400 a year, for the ends of the cylinders that tilt a forklift's mast.

Each cylinder ends in a clevis: 56 mm over its ears, 29.1 mm between them, both ears bored 25 mm. Between the ears sits the ball of a greased spherical bearing, 29 mm wide, also bored 25 mm. The pin joins the two. All turning must happen in the bearing; the pin and the ball must stay still in the clevis, or the ears will wear.

At relief pressure the cylinder pushes with 31.4 kN. In use the joint swings a few degrees, many times a day. The pin goes in from the truck's outer side, and a fitter must be able to remove it with hand tools. Indoor air; the joint is greased through the bearing.

To stop the pin from turning, I let it clamp the clevis onto the ball. The shank is 55.5 mm long under its head, half a millimetre shorter than the clevis. A screw and a large washer at the far end then draw the ears in over the 0.1 mm gap.

The head is 33 mm across and 5 thick. The end has an M12 thread, 24 deep. The shank measures 24.98 mm, so it slides in by hand.

The drilled hole reaches the pin's middle, so bending is worked on the hollow section. 15.7 kN on a lever of 14 mm gives 220,000 / 1,490 mm³ = 148 MPa. Tempered 42CrMo4 has ample reserve for that, and its surface resists fretting better than mild steel. The pin is turned from bar and blackened.

The model, in FreeCAD:

```python
"""Tilt pin. Shorter than the clevis, so that its screw draws the ears onto the bearing's ball: only the ball turns."""

from math import radians, tan

import FreeCAD as App
import Part
from FreeCAD import Vector

TILT_PIN = 25
FORK_END_W = 56
TILT_PIN_L = FORK_END_W - 0.5
PITCH = {3: 0.5, 4: 0.7, 5: 0.8, 6: 1, 8: 1.25, 10: 1.5, 12: 1.75, 16: 2, 20: 2.5}
DOWN = Vector(0, 0, -1)


def blind(piece, d, depth, places):
    """Holes that end in the drill's point."""
    point = d / 2 * tan(radians(31))
    for place in places:
        piece = piece.cut(Part.makeCylinder(d / 2, depth, place, DOWN))
        piece = piece.cut(Part.makeCone(d / 2, 0, point, place + DOWN * depth, DOWN))
    return piece


def tapped(piece, d, depth, places):
    """Blind threads, with the tap drill's hole under them."""
    for place in places:
        piece = piece.cut(Part.makeCylinder(d / 2, depth, place, DOWN))
    return blind(piece, d - PITCH[d], depth + 3 * PITCH[d], places)


def turned(profile):
    """A solid of revolution about z, from (diameter, z) corners."""
    points = [Vector(d / 2, 0, z) for d, z in profile]
    face = Part.Face(Part.makePolygon(points + points[:1]))
    return face.revolve(Vector(0, 0, 0), Vector(0, 0, 1), 360)


d = TILT_PIN
length = TILT_PIN_L
play = 0.02
thread = 12

pin = turned([(0, -5), (d + 7, -5), (d + 8, -4.5), (d + 8, 0), (d - play, 0), (d - play, length - 1), (d - play - 2, length), (0, length)])
pin = tapped(pin, thread, 24, [Vector(0, 0, length)])

result = pin
Part.show(result)
```
